- Outer part of a robot's palm. It carries the little finger and folds inward by 0 to 20°.
- Datum: the hinge bolt, M8, fixed in the palm. s runs along it from the head's seat, t square to it toward the finger, x through the palm, + to the back.
- Palm: x -12.5 to 8.5, hollowed to radius 8.6 round the bolt. Its boss ends at s 9.0; the next fold starts at s 39.8. At 20° a ledge meets this part's face at t 1.5.
- Finger: knuckle at s 38, t 43.6, x -2, pointing 37° from t toward +s and twisted by 8°. Fork slot 9.6, pin 3 mm, with a torsion spring round the pin.
- Two 0.8 mm lines cross the bolt at s 29, x -6.5 and 6, and go on to the finger. Pull: up to 110 N.
- A return spring, 11.3 across, sits on the bolt from s 20.5 to 26.3. Its moving leg, 1.1 thick, pushes this part: it runs from t 0 to 10 at s 25.7, x 5.1.
- A cover goes on the back.
- 5 a year.

One print joins a hinge barrel, a plate as thick as the palm and a tongue for the finger. PLA is enough: 110 N on 8 x 15 mm of bolt is about 1 MPa, and on 3 x 9 mm of the finger's pin about 4.

The barrel is 16.4 across and runs from s 9.4 to 39.4, which leaves 0.4 at each end and round its curve. A window from s 18 to 33 makes room for the return spring and both lines. Two lugs remain, 8.6 and 6.4 long, with 8.3 holes.

The tongue is 9 wide, with 0.3 a side in the fork. It holds a pocket for the knuckle's spring, a groove for the lines and a 3.2 hole in which the pin turns. Channels of 2 mm lead the lines from window to knuckle, and the closing line's mouth at the knuckle is rounded because a loaded line turns there. Its mouth in the window is rounded to 1.8 as well: the line turns there by up to 10° at full fold, and at 110 N it would bear on a sharp edge with 2 x 110 x sin 5° = 19 N and chafe.

The piece is printed on its palm side, so the layers run along the tongue and the finger's pull doesn't part them. Barrel and tongue hang about 4 mm above the bed and need support. Both pivots are drilled to size. A 3 mm peg and a screw hole on the back locate the cover.

The model, in CadQuery:

```python
"""Little fold. The origin is on the wrist's bend axis: x as in the brief, y toward the thumb, z toward the fingers.
The bolt head's seat lies at y -38, z 25.5, and the bolt runs from there at 47 degrees from y toward z."""

import math
import cadquery as cq

PLAY = 0.3  # between pieces that slide
SNUG = 0.2  # between pieces that are pushed together or glued
CLOSE = 0.1  # between pieces that locate each other
LEAD_IN = 0.4
PILOT_D = 2.3
TENDON_D = 0.8
CHANNEL_D = 2
CHANNEL_BEND = 4.5
MOUTH_R, MOUTH_ANGLE = 1.8, 55  # the rounding of a channel's mouth, where a loaded line turns
PALM_FRONT = -12.5
PALM_BACK = 8.5
PALM_EDGE = 1.2
PALM_CORNER = 1.8
PALM_MID = (PALM_FRONT + PALM_BACK) / 2
FOLD_SEAT, FOLD_SLANT = (-38, 25.5), 47  # under the bolt's head; places on the folds are s along the bolt and t across it
BOLT_HOLE_D = 8.3
FOLD_SPAN = (9.4, 39.4)
FOLD_WINDOW = (18, 33)
FOLD_CROSSING = 29
FOLD_SPRING_S = 20.5  # where a spring begins, beside the lines
FOLD_FACE = 1.5
WINDOW_T = 6
KNUCKLE_R = 8.2
FOLD_LEVERS = (-6.5, 6)  # x of the closing and the opening line at the bolt
FOLD_COVER_SCREW = (21, 18)
FOLD_COVER_PEG = (34.5, 19)
WIDTH, HALF, LEVERS, HUB, LOBE, TONGUE = 16, 6.5, (-3, 3.2), 3, 1.5, 9
PIN_FREE = 3.2
SHOULDER_GAP = 0.6
OVERTRAVEL = 1.5
LINE_Y, GROOVE_W = -1.3, 2  # the lines run beside a digit's middle, which leaves room for the springs
POSE = 71
KNUCKLE_LIMIT = 100
TORSION_TURNS, TORSION_GAP, LEG_ROOM, LEG_PLAY = 4, 0.05, 1.8, 0.05
PALM_SPRING = {"wire": 1.1, "coil": 10.2, "wound": 19, "legs": (12, 10), "hand": -1}
KNUCKLE_SPRING = {"wire": 0.7, "coil": 9, "wound": 77, "legs": (6, 10.5), "hand": -1}


def sin(angle):
    return math.sin(math.radians(angle))


def cos(angle):
    return math.cos(math.radians(angle))


def tan(angle):
    return math.tan(math.radians(angle))


def polar(r, angle):
    return r * cos(angle), r * sin(angle)


def turn_x(angle):
    return cq.Location((0, 0, 0), (1, 0, 0), angle)


def turn_z(angle):
    return cq.Location((0, 0, 0), (0, 0, 1), angle)


def at(place, x=0.0, y=0.0, z=0.0):
    """A point of a frame, in the frame's parent."""
    return cq.Vector(*(place * cq.Location((x, y, z))).toTuple()[0])


def slab(x, y, z):
    """The box between these limits."""
    return cq.Solid.makeBox(x[1] - x[0], y[1] - y[0], z[1] - z[0], cq.Vector(x[0], y[0], z[0]))


def bore(place, diameter, depth, lead_in):
    """A hole from a frame's origin down its -z, with a lead-in at the mouth."""
    r = diameter / 2
    hole = (
        cq.Workplane("XZ")
        .polyline([(0, 0), (r + lead_in, 0), (r, -lead_in), (r, -depth), (0, -depth)])
        .close()
        .revolve(360, (0, 0, 0), (0, 1, 0))
    )
    return hole.val().moved(place)


def channel(corners, bend=CHANNEL_BEND):
    """A tendon's channel through these corners."""
    path = cq.Wire.makePolygon(corners).fillet(bend)
    start = cq.Plane(corners[0], cq.Vector(1, 0, 0), corners[1] - corners[0])
    return cq.Workplane(start).circle(CHANNEL_D / 2).sweep(cq.Workplane(obj=path))


def bell_mouth(place, above, diameter=CHANNEL_D, radius=MOUTH_R):
    """Rounds the edge of a hole that runs from a frame's origin down its -z."""
    arc = [(diameter / 2 + radius * (1 - cos(a)) - 0.03, radius * (sin(a) - sin(MOUTH_ANGLE))) for a in (0, MOUTH_ANGLE / 2, MOUTH_ANGLE)]
    mouth = (
        cq.Workplane("XZ")
        .moveTo(*arc[0])
        .threePointArc(arc[1], arc[2])
        .lineTo(arc[2][0], above)
        .lineTo(0, above)
        .lineTo(0, arc[0][1])
        .close()
        .revolve(360, (0, 0, 0), (0, 1, 0))
    )
    return mouth.val().moved(place)


def coil_turns(spring):
    return TORSION_TURNS + spring["wound"] / 360


def coil_length(spring):
    return coil_turns(spring) * (spring["wire"] + TORSION_GAP) + spring["wire"]


def leg_room(spring, end, across=(-LEG_ROOM / 2, LEG_ROOM / 2)):
    """The square hole for the fixed leg (0) or the moving one (1), between two heights about the wire. The leg bears on its outer wall."""
    wire, hand = spring["wire"], spring["hand"]
    wall = spring["coil"] / 2 + wire / 2 + LEG_PLAY
    rise = (wire / 2, coil_length(spring) - wire / 2)[end]
    tip = hand * (-1, 1)[end] * (spring["legs"][end] + PLAY)
    room = slab((wall - LEG_ROOM, wall), sorted((0, tip)), (rise + across[0], rise + across[1]))
    return room.moved(turn_z(hand * (0, spring["wound"])[end]))


REACH = HALF + SHOULDER_GAP  # from a pin to the shoulder behind it
# On the palm's side both shoulders slope so that their edges meet just past the joint's limit.
SHOULDER_SLOPE = tan((KNUCKLE_LIMIT + OVERTRAVEL) / 2) - REACH / HALF


def relief(y0, y1):
    """The room about the pin, up to the shoulder."""
    corners = [(16, 16), (16, -REACH), (0, -REACH), (-16, -REACH - 16 * SHOULDER_SLOPE), (-16, 16)]
    return cq.Workplane("XZ", origin=(0, y1, 0)).polyline(corners).close().extrude(y1 - y0)


def spring_pocket():
    """In the side of a tongue, under the fork's cheek: a ring round an arbor, a slot for the fixed leg, and a shallow fan in which the moving leg swings."""
    spring, depth, turns = KNUCKLE_SPRING, coil_length(KNUCKLE_SPRING), coil_turns(KNUCKLE_SPRING)
    wire, coil, hand = spring["wire"], spring["coil"], spring["hand"]
    widest = coil * turns / TORSION_TURNS + wire
    tightest = coil * turns / (turns + (KNUCKLE_LIMIT - POSE) / 360) - wire
    preload, beside = spring["wound"] - POSE, math.degrees(math.acos((coil + wire) / (widest + 2 * PLAY)))
    fan = [polar(HALF + PLAY, hand * (beside - 5 + share * (preload + KNUCKLE_LIMIT + 85 - beside))) for share in (0, 0.5, 1)]
    pocket = (
        cq.Workplane("XY", origin=(0, 0, depth))
        .moveTo(0, 0)
        .lineTo(*fan[0])
        .threePointArc(fan[1], fan[2])
        .close()
        .extrude(-(wire + PLAY))
        .union(cq.Workplane("XY").circle(widest / 2 + SNUG).extrude(depth))
        .union(leg_room(spring, 0, (-wire / 2, depth - wire / 2)))
        .cut(cq.Workplane("XY").circle(0.9 * tightest / 2).extrude(depth))
    )
    # the fixed leg's slot is turned by the preload
    floor = cq.Location((0, TONGUE / 2 + CLOSE - depth, 0)) * turn_x(-90)
    return pocket.val().moved(floor * turn_z(-hand * preload))


def groove():
    """Lets the lines run past the hub of a tongue. The hub is drawn out toward the nose, so that the opening line's lever grows with the bend as the closing line's does."""
    width = 2 * HUB - TENDON_D
    hub = cq.Workplane("XZ").center(0, LOBE / 2).slot2D(LOBE + width, width, 90).extrude(16, both=True)
    return relief(LINE_Y - GROOVE_W / 2, LINE_Y + GROOVE_W / 2).cut(hub)


def closing_mouth():
    """The rounding that the closing line bears on when the joint is bent."""
    # from the pin to the rim of the closing line's mouth, in the sloping shoulder
    mouth_z = REACH + (CHANNEL_D / 2 + MOUTH_R * (1 - cos(MOUTH_ANGLE)) - LEVERS[0]) * SHOULDER_SLOPE
    return bell_mouth(KNUCKLE * cq.Location((LEVERS[0], LINE_Y, -mouth_z)), SHOULDER_GAP)


FOLD_AXIS = cq.Vector(0, cos(FOLD_SLANT), sin(FOLD_SLANT))
FOLD = cq.Location(cq.Plane(cq.Vector(0, *FOLD_SEAT), cq.Vector(-1, 0, 0), FOLD_AXIS))  # y is t and z is s
KNUCKLE = cq.Location((PALM_MID, -44, 83)) * turn_x(10) * turn_z(8)
SPRING_SEAT = FOLD * cq.Location((0, 0, FOLD_SPRING_S)) * turn_z(180)


def on_fold(s, t):
    """y and z of a place s along the fold bolt and t across it."""
    point = at(FOLD, 0, t, s)
    return point.y, point.z


def shoulder():
    """y and z of both ends of the shoulder under a knuckle, the thumb's side first."""
    ends = [at(KNUCKLE, 0, side * (WIDTH / 2 + 0.4), -REACH) for side in (1, -1)]
    return [(point.y, point.z) for point in ends]


def carrier_ways():
    """Corners of both lines in the fold, from its window to its knuckle."""
    return [
        [cq.Vector(x, *on_fold(FOLD_CROSSING, t)) for t in (3, 10)]
        + [at(KNUCKLE, lever, LINE_Y, -z) for z in (REACH + 6, HALF - 1)]
        for lever, x in zip(LEVERS, FOLD_LEVERS)
    ]


def knuckle_tongue():
    tongue = (
        cq.Workplane("XZ")
        .circle(HALF - 0.2)
        .extrude(TONGUE / 2, both=True)
        .union(
            cq.Workplane("XZ")
            .center(0, -(REACH + 4) / 2)
            .rect(2 * HALF - 0.4, REACH + 4)
            .extrude(TONGUE / 2, both=True)
        )
        .cut(groove())
        .cut(spring_pocket())
        .cut(cq.Workplane("XZ").circle(PIN_FREE / 2).extrude(16, both=True))
    )
    return tongue.val().moved(KNUCKLE)


def palm_plate(outline):
    """A piece of the palm: its outline, the outer corners rounded, drawn through the palm's thickness, the front edges broken."""
    return (
        cq.Workplane("YZ", origin=(PALM_FRONT, 0, 0))
        .polyline(outline)
        .close()
        .offset2D(-PALM_CORNER, "intersection")
        .offset2D(PALM_CORNER, "arc")
        .extrude(PALM_BACK - PALM_FRONT)
        .faces("<X")
        .edges()
        .chamfer(PALM_EDGE)
    )


start, end = FOLD_SPAN
FOLD_OUTLINE = [on_fold(start, FOLD_FACE), on_fold(end, FOLD_FACE), on_fold(end, 27), *shoulder(), on_fold(start, 10.5)]

piece = (
    cq.Workplane(cq.Plane(FOLD))
    .workplane(offset=start)
    .circle(KNUCKLE_R)
    .extrude(end - start)
    .edges("%CIRCLE")
    .fillet(PALM_EDGE)
    .union(palm_plate(FOLD_OUTLINE))
    .cut(slab((-20, 20), (-12, WINDOW_T), FOLD_WINDOW).moved(FOLD))
    .cut(bore(FOLD * cq.Location((0, 0, start)) * turn_x(180), BOLT_HOLE_D, end - start, LEAD_IN))
    .cut(relief(-WIDTH / 2 - 3, WIDTH / 2 + 3).val().moved(KNUCKLE))
    .union(knuckle_tongue())
)
for way in carrier_ways():
    piece = piece.cut(channel(way))
piece = piece.cut(closing_mouth())
piece = piece.cut(leg_room(PALM_SPRING, 1).moved(SPRING_SEAT * turn_z(PALM_SPRING["wound"])))

# the closing line turns in the window too
toward_bolt = FOLD * cq.Location((-FOLD_LEVERS[0], WINDOW_T, FOLD_CROSSING)) * turn_x(90)
piece = piece.cut(bell_mouth(toward_bolt, 1))

peg = cq.Workplane("YZ", origin=(PALM_BACK + 1.6, *on_fold(*FOLD_COVER_PEG))).circle(3 / 2).extrude(-2)
screw_place = cq.Location((PALM_BACK, *on_fold(*FOLD_COVER_SCREW)), (0, 1, 0), 90)
piece = piece.union(peg).cut(bore(screw_place, PILOT_D, 8.5, 0.2))

result = piece
```
